A plastic cable junction is screwed to the outside of a battery housing that gets hosed down. We need 40,000 seals a year to keep water out of the wall openings behind it (IP66). Positions are from the junction's centre, sizes are width × height.

- Junction underside: 74 × 50 mm, with three open chambers 45 mm high. Two are 13 mm wide, 28 mm to either side; the middle one is 18 mm wide.
- Wall, 1.5 mm steel: openings 13 × 34 mm at the outer chambers and 16 × 20 mm at the middle one.
- Four M3 screws at ±15.3 × ±19 mm. A collar of up to 5.8 mm round each holds the faces 1.2 mm apart.
- Wires 4.8 mm thick pass the outer openings, and one of 4.2 mm the middle one. They must not chafe on the steel.

The screws are small and the flange is plastic, so the seal must close under little force. I use closed-cell EPDM sponge, cut on a steel-rule die. A 1.8 mm sheet in the 1.2 mm gap is squeezed by 0.6 / 1.8 = 33%.

One 74 × 50 mm sheet covers the whole underside. The narrowest squeezed band is the rim round the outer chambers, 37 − 34.5 = 2.5 mm wide.

The three openings are 10 × 31 mm and 13 × 17 mm, which is 1.5 mm smaller all round than those in the steel. This soft lip stands between the wires and the sheet's edges, and a 4.8 mm wire still has 2.6 mm on either side.

The screw holes are 5.8 mm, so the sponge closes round the collars without lying under them. From each hole to the outer edge 25 − 19 − 2.9 = 3.1 mm is left.

CAD program (CadQuery, mm):

```python
"""Junction gasket."""

import cadquery as cq

BOTH = (-1, 1)
JUNCTION_W = 74
JUNCTION_H = 50
JUNCTION_SHEET = 1.8
JUNCTION_SCREWS = [(i * 15.3, j * 19) for i in BOTH for j in BOTH]
JUNCTION_COLLAR = 5.8  # round each screw, as high as the squeezed gasket
LEAD_OFF = 28
WINDOW_POWER, WINDOW_DATA = (13, 34), (16, 20)  # in the wall under the junction


def flat(length, width, t, r, holes=()):
    """A flat blank on z = 0 with round corners and holes (x, y, d)."""
    blank = cq.Workplane("XY").rect(length, width).extrude(t).edges("|Z").fillet(r)
    for x, y, d in holes:
        blank = blank.cut(cq.Workplane("XY").center(x, y).circle(d / 2).extrude(t))
    return blank


gasket = flat(JUNCTION_W, JUNCTION_H, JUNCTION_SHEET, 1, [(x, y, JUNCTION_COLLAR) for x, y in JUNCTION_SCREWS])
# it overhangs the wall's windows and shields their edges
gasket = gasket.cut(flat(*[size - 3 for size in WINDOW_DATA], JUNCTION_SHEET, 3))
power = flat(*[size - 3 for size in WINDOW_POWER], JUNCTION_SHEET, 3)
for i in BOTH:
    gasket = gasket.cut(power.translate((i * LEAD_OFF, 0, 0)))

result = gasket
```
